- Gives a small robot's drive wheel its grip on tiles, wood and short rugs.
- Hub, from the axle: ABS rim, 14 mm wide, of 27.5 mm radius at the notched face and 0.15 mm less at the other. Six round notches, 3.2 mm in diameter, are centred at 28.2 mm radius and go 3 mm deep from one face.
- The axle runs 32 mm above the floor.
- Wheel arch: free to 33 mm from the axle and 1.5 mm beyond each face of the rim, narrowing to 1 mm at the top of the notched side.
- Wheel load 8 N; torque 0.1 N m in normal driving, 0.3 N m at stall; 83 rpm, both directions.
- Must not slip on the hub, mark floors or rattle on tiles.
- Two per robot: 200,000 a year.

Axle height sets the outside at 64 mm, so the tyre has 4.5 mm of radial thickness. I mould TPE straight over the hub. It needs no stretching on and no glue.

The hub's six notches fill with TPE and become keys. At stall each takes 0.3 / 0.0275 / 6 = 1.8 N over about 8.6 mm², only 0.2 MPa, so the tyre can't creep round. The notches are open at one face and don't stop it sliding off that way, so the TPE must be a grade that bonds to ABS.

For rugs there are blocks 1.8 mm high, which leave 2.7 mm of solid rubber below. Plain crosswise grooves would drum on tiles. So there are two rows of 24 blocks, staggered by half a pitch. A groove is 3.4 mm wide at the tread and a block 5 mm, so whenever one row has a groove on the floor, the other has a block there.

The grooves run along the axle. With the mould parted between the rows, each half draws off its own row without slides.

CAD program (CadQuery, mm):

```python
"""Tyre. Two staggered rows of blocks, moulded over the hub.
z runs along the axle: the rim's notched face is at z = -15.5, its other face at z = -1.5."""

from math import cos, radians, sin
import cadquery as cq

DRAFT, RIB_DRAFT = 1.0, 0.6
TYRE_D = 64.0
TYRE_W = 14.0
HUB_D = 55.0
TREADS = 24
TREAD_H = 1.8
TYRE_GAP = 1.0


def polar(r, angle, centre=(0, 0)):
    return centre[0] + r * cos(radians(angle)), centre[1] + r * sin(radians(angle))


HUB_Z = (-TYRE_GAP - 0.5 - TYRE_W, -TYRE_GAP - 0.5)
TYRE_KEYS, TYRE_KEY_D = [polar(HUB_D / 2 + 0.7, 30 + k * 60) for k in range(6)], 3.2

(inner, outer), middle = HUB_Z, sum(HUB_Z) / 2
r, pitch = TYRE_D / 2, 360 / TREADS


def row(start, bottom, top):
    plane = cq.Workplane("XY", origin=(0, 0, bottom))
    notches = plane
    for k in range(TREADS):
        notches = notches.polyline([
            polar(at, start + (k + 0.5) * pitch + way * wide)
            for at, way, wide in ((r - TREAD_H, -1, 2.4), (r + 1, -1, 3.4), (r + 1, 1, 3.4), (r - TREAD_H, 1, 2.4))
        ]).close()
    notches = notches.extrude(top - bottom)
    return cq.Workplane("XY", origin=(0, 0, bottom)).circle(r).extrude(top - bottom).cut(notches)


bore = cq.Workplane("XY", origin=(0, 0, inner)).circle(HUB_D / 2).extrude(TYRE_W, taper=RIB_DRAFT)
keys = (
    cq.Workplane("XY", origin=(0, 0, inner))
    .pushPoints(TYRE_KEYS)
    .circle(TYRE_KEY_D / 2)
    .extrude(3, taper=DRAFT)
)

tyre = row(0, middle, outer).union(row(pitch / 2, inner, middle)).cut(bore).union(keys)

result = tyre
```
